- Six pipette shafts hang in a ring round a 254 nm bulb, which lights only their inner sides. This part returns light to their outer sides, all the way round.
- It lines a tapered plastic chamber and turns with it. Datum: the chamber's underside and axis.
- The chamber touches it on six inward ridges, every 60°. They stand at radius 56.0 mm at height 8 and 71.4 mm at height 140, in straight lines. Between them the wall lies further out.
- A rounded corner joins wall and floor up to about height 8.
- Pipette holders fill the space from height 151 up, with guides below them inside radius 60. A band of at least 20 mm below the chamber's top, at height 170, must stay clear so that a glow shows through.
- Shaft ends reach radius 58 at height 30.
- No load but its own weight. Damp air; not wiped.
- It goes in from above, past an opening wider than itself.
- 3,000 a year.

A thin mirror that rests on straight ridges can be a flat sheet, bent. I take PET film, 0.15 mm thick and sold aluminised, with the metal inward so that the light doesn't have to pass through the plastic.

The shape is six flat strips joined by bends of 53 mm radius. Flats and cylinders both unroll, so the film is die-cut flat and then heat-set over a form without stretching or creasing the metal.

The strips are about 3.5 mm wide at the foot and 21 mm at the top. They lie against the ridges, where double-sided tape holds them. The bends swing out into the hollows between, away from the shafts.

It runs from height 8, above the floor's corner, to 140. That leaves 30 mm of clear wall for the glow and 11 mm below the holders.

The ends meet in a butt seam with a 0.3 mm gap. The seam lies on a ridge, so both edges are backed.

The part in CadQuery (millimetres):

```python
"""Reflector."""

import math

import cadquery as cq

places = 6
wall = 2.4
shell_h = 170
shell_top_r = 83.5
shell_foot_r = 58
flute_top = 6.2
flute_foot = 0.5
film_high = 140
film_t, film_low, film_bend, film_gap = 0.15, 8, 53, 0.3
ON_FLOOR = (True, True, False)


def shell_size(z):
    """Radius over the lobes, and depth of the flutes, z above the shell's foot."""
    return shell_foot_r + (shell_top_r - shell_foot_r) * z / shell_h, flute_foot + (flute_top - flute_foot) * z / shell_h


def film_r(z):
    """The mirror lies on the ridges that the flutes leave inside the shell."""
    r, depth = shell_size(z)
    return r - depth - wall - 0.03


def film_cone(inset):
    """Flat on each ridge, and curved into each lobe."""
    over_corners = 2 / math.cos(math.pi / places)
    return (
        cq.Workplane("XY")
        .polygon(places, (film_r(0) - inset) * over_corners)
        .workplane(offset=shell_h)
        .polygon(places, (film_r(shell_h) - inset) * over_corners)
        .loft(ruled=True)
        .edges("not (<Z or >Z)")
        .fillet(film_bend - inset)
    )


band = cq.Workplane("XY", origin=(0, 0, film_low)).box(200, 200, film_high - film_low, centered=ON_FLOOR)
seam = cq.Workplane("XY").box(film_gap, 100, shell_h, centered=(True, False, False))  # taped butt seam

reflector = film_cone(0).cut(film_cone(film_t)).intersect(band).cut(seam)

result = reflector
```
